This body turns on a welding robot's base and carries its shoulder; 1,500 are built a year. Heights are from the floor, y is to the right of the waist axis. Below, the waist reducer's case has a Ø182 pilot and eight M10 on Ø204, face at 136 mm. The upright waist motor (pilot Ø110, M8 on Ø145) stands at y −99, flange at 222 mm; its pinion drives a Ø160 wheel in grease at 168 to 184 mm. The shoulder axis lies 160 mm forward at 430 mm. There an equal motor flange sits at y −10, with a 3 mm pilot, and the reducer's hub (Ø112, nine M10 on Ø82) at y 18. The wheel's hub turns in a 60 × 78 × 10 mm bearing, from 193 mm up. Cables rise in a Ø50 tube on the waist axis, whose Ø62 collar is pressed in at 204 to 211 mm, and leave under a cover at y 172. A Ø20 stop pin, pressed in from below 125 mm ahead of the waist axis, ends the waist's travel; the lower arm's front bumper meets a boss on this body, and its rear one the roof of the cable box. A wire reel hangs at y −178 on four M8, 72 × 31 mm apart. Peak torques are 1,029 N m at the shoulder and 735 at the waist.

Gear room, shoulder column and cable box have to be hollow and stiff together, so I make one cored sand casting. Ductile iron takes the shoulder's reversing peaks better than grey iron, and only the waist has to move its weight.

The column is a tube with walls of about 10 mm, which resists bending and twist best where it is closed, above the cable box. From 200 to about 285 mm its rear right corner is open to the box, for the shoulder motor's leads; there the box's walls, floor and roof have to carry the twist round the gap. At the column's top a 14 mm web separates motor and reducer. The reducer's screws go in from the motor's side, in a recess 14 mm deep. Their 10 mm heads and the motor's 3 mm pilot fit there with 1 mm to spare.

The pinion runs in its own Ø54 well, and an 8 mm wall keeps its grease out of the open pockets that lighten the underside. The cable box opens fully to the right, so its core is easily supported and the harness can be reached. Milling is mostly limited to the reducer, motor, reel and cover faces with their bores and threads.

The model, in CadQuery:

```python
"""Turret."""

import math
import cadquery as cq

WAY = {"+X": (1, 0, 0), "-X": (-1, 0, 0), "+Y": (0, 1, 0), "-Y": (0, -1, 0), "+Z": (0, 0, 1), "-Z": (0, 0, -1)}


class Holes:
    def __init__(self, face, level, places, d, depth, kind="clear"):
        self.face, self.level, self.places = face, level, places
        self.d, self.depth, self.kind = d, depth, kind


class Seat:
    def __init__(self, face, level, centre, d, depth, cored=0):
        self.face, self.level, self.centre = face, level, centre
        self.d, self.depth, self.cored = d, depth, cored


def spot(axis, level, place=(0, 0)):
    u, v = place[:2]
    return {"X": (level, u, v), "Y": (u, level, v), "Z": (u, v, level)}[axis[-1]]


def stand(face, level, place=(0, 0), spin=0):
    """A place on a face, with z pointing out of it."""
    plane = cq.Plane(spot(face, level, place), (0, 1, 0) if face[1] == "X" else (1, 0, 0), WAY[face])
    return cq.Location(plane) * cq.Location((0, 0, 0), (0, 0, 1), spin)


def polar(radius, angle, centre=(0, 0)):
    return centre[0] + radius * math.cos(math.radians(angle)), centre[1] + radius * math.sin(math.radians(angle))


def ring(d, count, start=0, centre=(0, 0)):
    """Places on a bolt circle."""
    return [polar(d / 2, start + k * 360 / count, centre) for k in range(count)]


def grid(us, vs):
    return [(u, v) for u in us for v in vs]


def sign(face):
    return 1 if face[0] == "+" else -1


def spot_face(seat, d):
    """Cleans 2 mm off round a seat's mouth."""
    return Holes(seat.face, seat.level + 2 * sign(seat.face), [seat.centre], d, 2, "flat")


def sealed(seat):
    """A pilot's seat, with a recess for an O-ring round its mouth."""
    return [Seat(seat.face, seat.level, seat.centre, seat.d + 2 * O_RING_WIDTH, O_RING_DEPTH, seat.cored),
            Seat(seat.face, seat.level - sign(seat.face) * O_RING_DEPTH, seat.centre, seat.d, seat.depth - O_RING_DEPTH, seat.cored)]


def gauge_hole(face, level, place):
    """Each joint has one on either link. A gauge with two pins enters both only at the joint's zero, where the encoder is set."""
    return Holes(face, level, [place], 4, 6.5, "ream to point")


def oblong(u0, u1, v0, v1, radius=0):
    return [(u0, v0, radius), (u1, v0, radius), (u1, v1, radius), (u0, v1, radius)]


SHOULDER = (-160, 430)  # x, z of J2
PITCH = {3: 0.5, 4: 0.7, 5: 0.8, 6: 1, 8: 1.25, 10: 1.5, 12: 1.75, 16: 2}
TAP_DRILL = {3: 2.5, 4: 3.3, 5: 4.2, 6: 5, 8: 6.8, 10: 8.5, 12: 10.2}
CLEAR = {3: 3.4, 4: 4.5, 5: 5.5, 6: 6.6, 8: 9, 10: 11, 12: 13.5}
STOCK, DRAFT, LEAD_IN, FIT = 3, 1.5, 0.5, 0.04  # machining stock, degrees, chamfer, play of a pilot
PIN_GRIP = 0.03
O_RING_WIDTH = 2.7
O_RING_DEPTH = 1.5
GASKET_SQUEEZED = 0.8
COVER_Y = 172  # the plane of the cable box's cover
BOX_RIM = COVER_Y - GASKET_SQUEEZED
SLEEVE_WIDE = 48
NOTCH_HALF, NOTCH_DEPTH = 22, SLEEVE_WIDE + 3  # where the sleeve enters a box
J1_MOTOR_PILOT, J1_MOTOR_CIRCLE = 110, 145  # 800 W
J2_MOTOR_PILOT, J2_MOTOR_CIRCLE = 110, 145  # 1,000 W
J1_UNIT_BODY, J1_UNIT_RIM_TO, J1_UNIT_RIM_PLACES = 182, 54, ring(204, 8, 22.5)  # RV-50C class
J2_UNIT_HUB, J2_UNIT_RIM_TO, J2_UNIT_HUB_PLACES = 112, 56, ring(82, 9, 10)  # DA25 class
B6812_OUTSIDE = 78
J1_FACE = 82
J1_STOP_R = 125
STOP_D = 20
J1_COLLAR_D = 62
J1_COLLAR = 7
J1_COLLAR_Z = 204
TURRET_UNDER, TURRET_R, SHOULDER_R = 150, 162, 96
J1_RIM = J1_FACE + J1_UNIT_RIM_TO
J1_MODULE, J1_PINION_TEETH, J1_WHEEL_TEETH = 2, 21, 78
J1_MOTOR_AT = (0, -J1_MODULE * (J1_PINION_TEETH + J1_WHEEL_TEETH) / 2)
J1_MOTOR_Z = 222
J1_ROOF = 191
J2_MOTOR_Y, J2_FACE, RECESS, STAND_Y = -10, 18, 14, -178
J2_RIM = J2_FACE + J2_UNIT_RIM_TO
TURRET_DISC = [(0, J1_RIM - STOCK), (112, J1_RIM - STOCK), (113, TURRET_UNDER), (TURRET_R, TURRET_UNDER), (TURRET_R, 172, 7), (104, 180, 10), (94, 200, 10), (0, 204)]
COLUMN = [(160, -158, -70, -86, 70, 2.7, 0), (215, -158, -72, -84, 69, 2.7, 0), (270, -162, -73, -80, 68, 2.7, 0), (312, -188, -74, -72, 68, 3, 0),
          (358, -226, -76, -58, 68, 3.6, 0), (400, -243, -77, -40, 67, 4, 0), (445, -246, -78, -10, 66, 4, 0)]
COLUMN_ROOM = [(196, -147, -83, -72, 58, 2.7, 0), (270, -152, -84, -70, 58, 2.7, 0), (305, -170, -85, -63, 58, 3, 0), (332, -190, -86, -55, 58, 3, 0)]
GEAR_BULGE = [(0, -140, 74, 153, 218, 5), (90, -136, 73, 155, 216, 5), (135, -118, 72, 156, 215, 5), (165, -88, 71, 157, 214, 6), (-STAND_Y + STOCK, -66, 66, 158, 213, 6)]
TURRET_BOX, TURRET_BOX_LEFT = [(77, 168, 6), (77, 284, 10), (-69, 304, 10), (-122, 274, 10), (-122, 216, 10), (-70, 168, 6)], -28
TURRET_BOX_ROOM = [(65, 200, 8), (65, 274, 8), (-67, 292, 8), (-110, 267, 8), (-110, 221, 8), (-87, 200, 8)]
DISC_POCKET, GEAR_POCKET = oblong(120, 151, TURRET_UNDER - 10, 163, 4), [(-24, -116, 6), (-24, -146, 6), (-60, -138, 6), (-104, -108, 6), (-84, -83, 6), (-58, -104)]
PINION_WELL, PINION_WELL_FLOOR, PINION_WELL_WALL = 54, 156, 8  # the wall keeps the grease from the two open pockets
STOP_BOSS, STOP_BOSS_RIB = (-122, 249), (-127, 227)  # meets the lower arm's front bumper
MOTOR_NICHE = oblong(SHOULDER[0] - 100, SHOULDER[0] + 100, SHOULDER[1] - 69, 560)
TURRET_ENTRY, TURRET_ENTRY_ANGLE = (-95, 289), -60  # where and which way the sleeve enters the box
TURRET_SOLE = ("-Z", J1_RIM, oblong(-115, 115, -115, 115))
J1_MOTOR_PAD = ("+Z", J1_MOTOR_Z, [(-71, -182, 10), (84, -182, 10), (84, -32, 10), (-71, -32, 28)])
J2_MOTOR_PAD = ("-Y", J2_MOTOR_Y, oblong(SHOULDER[0] - 100, SHOULDER[0] + 100, SHOULDER[1] - 67, 536, 11))
STAND_PAD = ("-Y", STAND_Y, oblong(-80, 80, 152, 218))
TURRET_RIM = ("+Y", BOX_RIM, oblong(-126, 80, 164, 308))
J1_PILOT = sealed(Seat("-Z", J1_RIM, (0, 0), J1_UNIT_BODY, 16, 174))
J1_SEATS = [Seat("-Z", J1_ROOF, (0, 0), B6812_OUTSIDE + FIT, J1_COLLAR_Z - J1_ROOF, 54), Seat("-Z", J1_COLLAR_Z, (0, 0), J1_COLLAR_D, J1_COLLAR, 54)]
J1_MOTOR_SEATS = sealed(Seat("+Z", J1_MOTOR_Z, J1_MOTOR_AT, J1_MOTOR_PILOT, 4, PINION_WELL))
J2_MOTOR_SEATS = sealed(Seat("-Y", J2_MOTOR_Y, SHOULDER, J2_MOTOR_PILOT, RECESS, 40))
J2_PILOT = Seat("+Y", J2_FACE + 4, SHOULDER, J2_UNIT_HUB, 4, 40)
GROMMET_D = 32
TURRET_OUTLETS = [Seat("-Y", -86, (-116, 240), GROMMET_D, 20, 26), Seat("+X", 79, (24, 240), GROMMET_D, 15)]  # for the J2 and J1 motors' leads
TURRET_OUTLET_SPOTS = [spot_face(seat, d) for seat, d in zip(TURRET_OUTLETS, (46, 40))]
J1_RIM_TAPS = Holes("-Z", J1_RIM, J1_UNIT_RIM_PLACES, 10, 17, "tap")
STOP_SOCKET = Seat("-Z", TURRET_UNDER, (-J1_STOP_R, 0), STOP_D - PIN_GRIP, 36)
INDEX_TAPS = Holes("-Z", TURRET_UNDER, grid((-154.5,), (-15, 15)), 4, 9, "tap")
TURRET_GAUGES = [gauge_hole("-X", -TURRET_R, (0, 158)), gauge_hole("-X", SHOULDER[0] - 93.5, (J2_RIM - 12, SHOULDER[1]))]
J1_MOTOR_TAPS = Holes("+Z", J1_MOTOR_Z, ring(J1_MOTOR_CIRCLE, 4, 45, J1_MOTOR_AT), 8, 15, "tap")
J2_MOTOR_TAPS = Holes("-Y", J2_MOTOR_Y, ring(J2_MOTOR_CIRCLE, 4, 45, SHOULDER), 8, 15, "tap")
J2_HUB_HOLES = Holes("-Y", J2_MOTOR_Y + RECESS, [(SHOULDER[0] + u, SHOULDER[1] - v) for u, v in J2_UNIT_HUB_PLACES], CLEAR[10], J2_FACE - J2_MOTOR_Y - RECESS)
STAND_TAPS = Holes("-Y", STAND_Y, grid((-36, 36), (170, 201)), 8, 18, "tap")
TURRET_COVER_TAPS = Holes("+Y", BOX_RIM, [(71, 275), (71, 195), (-30, 293), (-116, 258), (-116, 228), (-50, 186)], 5, 10, "tap")
J1_GREASE_TAP = Holes("-Y", STAND_Y, [(0, 180), (0, 202)], 8, 54, "tap through")  # into the pinion's well: inlet, and vent for the first filling
J2_DRAIN_TAP = Holes("+Z", SHOULDER[1] + SHOULDER_R, [(SHOULDER[0], J2_MOTOR_Y + 9)], 8, 42, "tap through")  # the old grease leaves here
BOX_TAPS = [*[Holes("+Z", z, [(x, y)], 5, 13, "tap through") for x, y, z in ((60, 158, 285.5), (22, 158, 291), (41, 138, 288.5), (0, 81, 295))],
            Holes("+X", 76.5, grid((153,), (211, 264)), 5, 12, "tap through")]
BOX_SPOTS = [Holes(taps.face, taps.level + 2, taps.places, 10, 2, "flat") for taps in BOX_TAPS]


def across(axis, level):
    """The sketch plane across an axis."""
    return cq.Plane.named({"Y": "XZ", "Z": "XY"}[axis[-1]], spot(axis, level))


def sketch(outline, plane, grow=0):
    """A polygon whose corners are rounded where they name a radius. A convex one can grow all round."""
    pen = cq.Workplane(plane)
    for k, (u, v, *radius) in enumerate(outline):
        corner, r = cq.Vector(u, v), sum(radius)
        a, b = [(cq.Vector(*outline[i % len(outline)][:2]) - corner).normalized() for i in (k - 1, k + 1)]
        half, inward = a.getAngle(b) / 2, (a + b).normalized()
        corner = corner - inward * (grow / math.sin(half))
        r = r + grow if r else 0
        start, end = corner + a * (r / math.tan(half)), corner + b * (r / math.tan(half))
        pen = pen.lineTo(start.x, start.y) if k else pen.moveTo(start.x, start.y)
        if r:
            middle = corner + inward * (r / math.sin(half) - r)
            pen = pen.threePointArc((middle.x, middle.y), (end.x, end.y))
    return pen.close()


def prism(axis, outline, start, end, taper=0):
    if taper:
        grow = -abs(end - start) * math.tan(math.radians(taper))
        ends = [sketch(outline, across(axis, start)).val(), sketch(outline, across(axis, end), grow).val()]
        return cq.Workplane(obj=cq.Solid.makeLoft(ends, True))
    return sketch(outline, across(axis, start)).extrude(end - start if axis[-1] == "Z" else start - end)


def turned(profile, axis="Z", centre=(0, 0)):
    out = cq.Vector(*WAY["+" + axis[-1]])
    side = cq.Vector(0, 1, 0) if axis[-1] == "X" else cq.Vector(1, 0, 0)
    return sketch(profile, cq.Plane(spot(axis, 0, centre), side, side.cross(out))).revolve(360, (0, 0), (0, 1))


def rod(axis, d, start, end, centre=(0, 0)):
    return turned(oblong(0, d / 2, start, end), axis, centre)


def boss(axis, d, root, tip, centre=(0, 0), slope=3):
    """A round boss, d at its tip, that widens toward its root."""
    return turned([(0, root), (d / 2 + abs(tip - root) * math.tan(math.radians(slope)), root), (d / 2, tip), (0, tip)], axis, centre)


def faced(face, level, outline):
    """The stock to take off."""
    return prism(face, outline, level, level + sign(face) * 3 * STOCK)


def bored(seat):
    way, r = sign(seat.face), seat.d / 2
    floor = seat.level - way * seat.depth
    return turned([(0, seat.level), (r + LEAD_IN, seat.level), (r, seat.level - way * LEAD_IN), (r, floor), (0, floor)], seat.face, seat.centre)


def drilled(holes):
    profile = [(0, 0), (holes.d / 2, 0), (holes.d / 2, -holes.depth), (0, -holes.depth)]
    if holes.kind == "tap":
        r, deep = TAP_DRILL[holes.d] / 2, holes.depth + 2.5 * PITCH[holes.d]
        profile[3:] = [(r, -holes.depth), (r, -deep), (0, -deep - 0.6 * r)]
    elif holes.kind == "ream to point":
        profile[3] = (0, -holes.depth - 0.3 * (holes.d - 0.2))
    hole = turned(profile).val()
    return cq.Workplane(obj=cq.Compound.makeCompound([hole.moved(stand(holes.face, holes.level, place)) for place in holes.places]))


def blend(piece, feature, radius):
    """Adds a feature and rounds the corner in which it meets the rest."""
    old = cq.Compound.makeCompound([*piece.edges().vals(), *feature.edges().vals()])
    return (
        piece.union(feature)
        .edges()
        .filter(lambda e: old.distance(cq.Vertex.makeVertex(*e.positionAt(0.5).toTuple())) > 1e-3)
        .fillet(radius)
    )


def section(x, y0, y1, z0, z1, n, mid, slope):
    """The outline across X at x: y0 to y1 wide at height mid, z0 to z1 high. n: 2 an ellipse, 6 nearly square. Both halves lean in by slope."""
    y, half, edges = (y0 + y1) / 2, (y1 - y0) / 2, []
    for high in (z1 - mid, z0 - mid):
        lean = min(slope * abs(high), 0.6 * half)
        turns = [k * math.pi / 400 for k in range(401)]
        rise = [abs(math.sin(t)) ** (2 / n) if 0 < k < 400 else 0 for k, t in enumerate(turns)]
        fine = [(y + (half - lean * r) * math.copysign(abs(math.cos(t)) ** (2 / n), math.cos(t)), mid + high * r) for t, r in zip(turns, rise)]
        run = [0]
        for a, b in zip(fine, fine[1:]):
            run.append(run[-1] + math.dist(a, b))
        inner = []
        for k in range(1, 16):
            s = run[-1] * k / 16
            i = sum(r <= s for r in run) - 1
            inner.append([a + (b - a) * (s - run[i]) / (run[i + 1] - run[i]) for a, b in zip(fine[i], fine[i + 1])])
        ways = [cq.Vector(0, -lean, way * high).normalized() * (run[-1] / 16) for way in (1, -1)]
        edges.append(cq.Edge.makeSpline([cq.Vector(x, *p) for p in (fine[0], *inner, fine[-1])], tangents=ways, parameters=list(range(17)), scale=False))
    return cq.Wire.assembleEdges(edges)


def even(rows):
    """Rows at even steps, on curves that pass through the given ones and never overshoot them."""
    steps = [math.hypot(b[0] - a[0], max(abs(v - u) for u, v in zip(a[1:5], b[1:5]))) for a, b in zip(rows, rows[1:])]
    rates = [[(v - u) / h for u, v in zip(a, b)] for a, b, h in zip(rows, rows[1:], steps)]
    slopes = [rates[0], *([2 * p * q / (p + q) if p * q > 0 else 0 for p, q in zip(a, b)] for a, b in zip(rates, rates[1:])), rates[-1]]
    out, count = [], min(max(round(sum(steps) / 15), 12), 36)
    for i in range(count):
        s, k = i * sum(steps) / (count - 1), 0
        while k < len(steps) - 1 and s > steps[k]:
            s, k = s - steps[k], k + 1
        t, h = s / steps[k], steps[k]
        out.append([(1 + 2 * t) * (1 - t) ** 2 * a + t * (1 - t) ** 2 * h * p + t * t * (3 - 2 * t) * b + t * t * (t - 1) * h * q
                    for a, b, p, q in zip(rows[k], rows[k + 1], slopes[k], slopes[k + 1])])
    return out


def body(rows, along, up, draft=DRAFT):
    """A smooth solid through rows (x, y0, y1, z0, z1, n, mid), its X along one axis and its Z along another."""
    rows = even([(*r[:6], r[6] if len(r) > 6 else (r[3] + r[4]) / 2) for r in rows])
    place = cq.Location(cq.Plane((0, 0, 0), WAY[along], WAY[up]))
    return cq.Workplane(obj=cq.Solid.makeLoft([section(*r, math.tan(math.radians(draft))).moved(place) for r in rows]))


def junction_box(outline, left):
    """A box that widens from its cover to the parting, and narrows again beyond it."""
    rim, slope = COVER_Y + STOCK, math.tan(math.radians(1))
    levels = [(rim, 0), (0, rim * slope), (left, (rim + left) * slope)]
    box = cq.Solid.makeLoft([sketch(outline, across("Y", y), grow).val() for y, grow in levels], True)
    return cq.Workplane(obj=box).edges("<Y").fillet(4)


def sleeve_notch(entry, angle):
    """The way for the harness's sleeve through a junction box's wall."""
    half, floor, top = NOTCH_HALF, -NOTCH_DEPTH, 20
    notch = prism("Y", [(-half, top), (-half, floor, half - 0.1), (half, floor, half - 0.1), (half, top)], -8, 20)
    return cq.Workplane(obj=notch.val().moved(stand("+Y", COVER_Y, entry, -90 - angle)))


def reducer_pocket(centre, floor, radius, wall_from):
    """The cast pocket round a cycloidal reducer, and the hole for its input."""
    return turned([(0, wall_from), (21, wall_from), (20, min(0, floor - 1)), (21, floor), (radius, floor, 4), (radius + 2, floor + 56), (0, floor + 56)], "Y", centre)


def turret_skin():
    skin = turned([(0, J2_MOTOR_Y - STOCK), (SHOULDER_R - 0.5, J2_MOTOR_Y - STOCK, 9), (SHOULDER_R, 0), (SHOULDER_R - 3, J2_RIM - 2, 3), (0, J2_RIM - 2)], "Y", SHOULDER)
    skin = blend(skin, body(COLUMN, "+Z", "+Y"), 8)
    skin = skin.cut(prism("Y", MOTOR_NICHE, J2_MOTOR_Y - STOCK, -100, -2))
    skin = blend(skin, turned(TURRET_DISC), 6)
    skin = (
        skin.union(body(GEAR_BULGE, "-Y", "+Z", 0))
        .union(prism("Y", oblong(-70, 70, 190, J1_MOTOR_Z + 2 * STOCK, 5), 0, -167, DRAFT))
        .union(junction_box(TURRET_BOX, TURRET_BOX_LEFT))
    )
    skin = blend(skin, turned([(0, 0), (25, 0), (22, 142, 6), (0, 142)], "Y", STOP_BOSS), 4)
    return (
        skin.union(boss("Y", 12, 0, 125, STOP_BOSS_RIB, 9))
        .union(boss("Y", 42, -60, TURRET_OUTLET_SPOTS[0].level, TURRET_OUTLETS[0].centre))
        .cut(reducer_pocket(SHOULDER, J2_PILOT.level, 83, J2_MOTOR_Y - STOCK))
    )


def turret_room():
    return (
        turned(DISC_POCKET)
        .cut(prism("Z", oblong(-TURRET_R, 0, -20, 20), 0, J1_ROOF))
        .union(prism("Z", GEAR_POCKET, TURRET_UNDER - 8, 198))
        .cut(rod("Z", PINION_WELL + 2 * PINION_WELL_WALL, 0, J1_MOTOR_Z, J1_MOTOR_AT))
        .union(prism("Y", TURRET_BOX_ROOM, TURRET_BOX_LEFT + 9, COVER_Y + 30))
        .union(sleeve_notch(TURRET_ENTRY, TURRET_ENTRY_ANGLE))
        .union(body(COLUMN_ROOM, "+Z", "+Y"))
        .union(rod("Y", TURRET_OUTLETS[0].cored, -50, TURRET_OUTLETS[0].level - 20, TURRET_OUTLETS[0].centre))
        .cut(boss("Z", 84, J1_ROOF, J1_COLLAR_Z + 13, slope=15))
        .union(turned([(0, 110), (87, 110), (87, J1_ROOF, 5), (27, J1_ROOF), (27, 225), (0, 225)]))
        .union(turned([(0, PINION_WELL_FLOOR), (PINION_WELL / 2, PINION_WELL_FLOOR, 2), (PINION_WELL / 2, J1_MOTOR_Z + 20), (0, J1_MOTOR_Z + 20)], centre=J1_MOTOR_AT))
    )


turret = turret_skin().cut(turret_room())
for pad in (TURRET_SOLE, J1_MOTOR_PAD, J2_MOTOR_PAD, STAND_PAD, TURRET_RIM):
    turret = turret.cut(faced(*pad))
for seat in (*J1_PILOT, *J1_SEATS, *J1_MOTOR_SEATS, *J2_MOTOR_SEATS, J2_PILOT, STOP_SOCKET, *TURRET_OUTLETS):
    turret = turret.cut(bored(seat))
for holes in (J1_RIM_TAPS, J1_MOTOR_TAPS, J2_MOTOR_TAPS, J2_HUB_HOLES, STAND_TAPS, J1_GREASE_TAP, J2_DRAIN_TAP, TURRET_COVER_TAPS, *TURRET_OUTLET_SPOTS,
              INDEX_TAPS, *TURRET_GAUGES, *BOX_SPOTS, *BOX_TAPS):
    turret = turret.cut(drilled(holes))

result = turret
```
